Between the shoulder and the elbow of a robot arm that aims a needle, one link must carry bending of up to 153 Nm with little flex, and let a cable bundle 5 mm thick pass inside. At each end it takes a round plug of 100.88 mm diameter and 20 mm length, bonded in, whose collar is 113 mm across where it meets the link; the two collar faces are 269 mm apart. Two 4 mm dowels, opposite each other and 10 mm from each collar face, must hold the joint axes at both ends parallel; the link stays in sight, is wiped with disinfectant, and 60 are made a year.

Stiffness decides here, since any flex shows at the needle. A round tube is stiff in every direction and leaves the middle free for cables. I take drawn 6061 tube, 106 × 3 mm, which stays inside the 113 mm collars, and saw it 2 mm too long.

Both ends are faced on the lathe, to a length of 269 mm, since the collars seat on them and a saw cut is not square enough. In the same clamping each end is bored to 101 mm for 21 mm. That leaves 0.06 mm of glue all round the plug and 1 mm of room behind it. The wall there is 2.5 mm, and across the dowel holes the stress is 153,000 / 19,540 = 7.8 MPa. Over the tube's length 153 Nm bends it by less than half a milliradian.

The four dowel holes are reamed in one jig, because their common plane sets the two joint axes parallel. The outside is polished, so it wipes clean without paint. Left bare, it would be dulled and pitted by chlorine or alkaline disinfectants, and even mild ones would stain it in time. So after polishing, and before the dowel holes are reamed, I have the tube clear anodised, 10 µm thick and sealed. Glue holds poorly on a sealed film, so both 101 mm bores are then rubbed bare with abrasive. The film bears alcohol and neutral wipes, but bleach and alkali eat it too, so the robot's manual must allow only disinfectants without chlorine, between pH 5 and 8.

CAD program (CadQuery, mm):

```python
"""Upper arm tube."""

import cadquery as cq

EDGE = 0.5  # lead-in chamfer on turned edges
UPPER_ARM = 425


class LARGE:
    """Joint module of base, shoulder and elbow. Origin where barrel and branch cross; +Z to the cap, +X along the branch."""

    branch = 72
    link_d, link_wall, collar, plug = 106, 3, 6, 20  # the link tube that fits this branch


LINK_PIN = (4, 8)
LINK_SKIM = 0.5
LINK_LENGTH = UPPER_ARM - 2 * (LARGE.branch + LARGE.collar)


def link_seat_d(m):
    return m.link_d - 2 * (m.link_wall - LINK_SKIM)


def link_profile(m):
    """Drawn tube, bored at both ends for the plugs."""
    length, seat, bore, depth = LINK_LENGTH, link_seat_d(m), m.link_d - 2 * m.link_wall, m.plug + 1
    end = [(seat + 2 * EDGE, 0), (seat, EDGE), (seat, depth), (bore, depth + LINK_SKIM)]
    return [end[0], (m.link_d, 0), (m.link_d, length), *[(d, length - z) for d, z in end], *end[:0:-1]]


m = LARGE

tube = (
    cq.Workplane("XZ")
    .polyline([(d / 2, z) for d, z in link_profile(m)])
    .close()
    .revolve(360, (0, 0), (0, 1))
)
pin_holes = (
    cq.Workplane("YZ")
    .pushPoints([(0, m.plug / 2), (0, LINK_LENGTH - m.plug / 2)])
    .circle(LINK_PIN[0] / 2)
    .extrude(m.link_d, both=True)
)

# Polished, clear anodised 0.01 thick and sealed; then the bores are rubbed bare for the glue, and the dowel holes reamed
result = tube.cut(pin_holes)
```
